A bumper plate protects each front corner of a tracked carrier. We need the standoff that holds it away from the hull.

- Hull wall: 3 mm steel, outer face at 0.
- Guard: 4 mm steel, inner face at 47 mm, bolted on from outside with an M10 bolt and removable after a crash.
- Two standoffs a side, 60 mm apart.
- Load: if a guard hooks on a gatepost, the tracks' peak pull of 10.2 kN can land on the two standoffs of one side, so 5.1 kN each, across the outer end.
- Mud and hosing; no water may get into the hull through it.
- 120 a year.

It is a plain length of 25 mm S235 bar, parted off at 47 mm, welded to the wall and painted with the hull. Bar of that size needs no turning on its outside.

The hook load bends it hardest at the wall: 5,100 N × 47 mm over a section modulus of 1,534 mm³ gives 156 MPa, below the 225 MPa at which S235 yields in this thickness. The 3 mm wall behind it is weaker and may dent first.

The M10 thread is blind, 19 mm deep, so the root stays solid where the bending peaks and no water passes into the hull. An M10 × 20 bolt through the 4 mm guard uses 16 mm of it. The outer edge has a 0.5 mm chamfer.

CAD program (OpenSCAD, mm):

```openscad
// Guard post.

$fn = 96;

PITCH = 1.5; // M10
BOX_W = 340;
BAND_W = BOX_W;
GUARD_W = 391;
GUARD_T = 4;
GUARD_POST = GUARD_W - GUARD_T - BAND_W;
GUARD_POST_D = 25;
GUARD_THREAD = 19;
CHAMFER = 0.5;
eps = 0.01;

// A blind thread, down from the origin, with its pilot hole three pitches deeper.
module tapped(d, depth, pitch = PITCH) {
    translate([0, 0, -depth])
        cylinder(d = d, h = depth + eps);
    translate([0, 0, -depth - 3 * pitch])
        cylinder(d = d - pitch, h = depth + 3 * pitch + eps);
}

difference() {
    rotate_extrude()
        polygon([
            [0, 0],
            [GUARD_POST_D / 2, 0],
            [GUARD_POST_D / 2, GUARD_POST - CHAMFER],
            [GUARD_POST_D / 2 - CHAMFER, GUARD_POST],
            [0, GUARD_POST]
        ]);
    translate([0, 0, GUARD_POST])
        tapped(10, GUARD_THREAD);
}
```
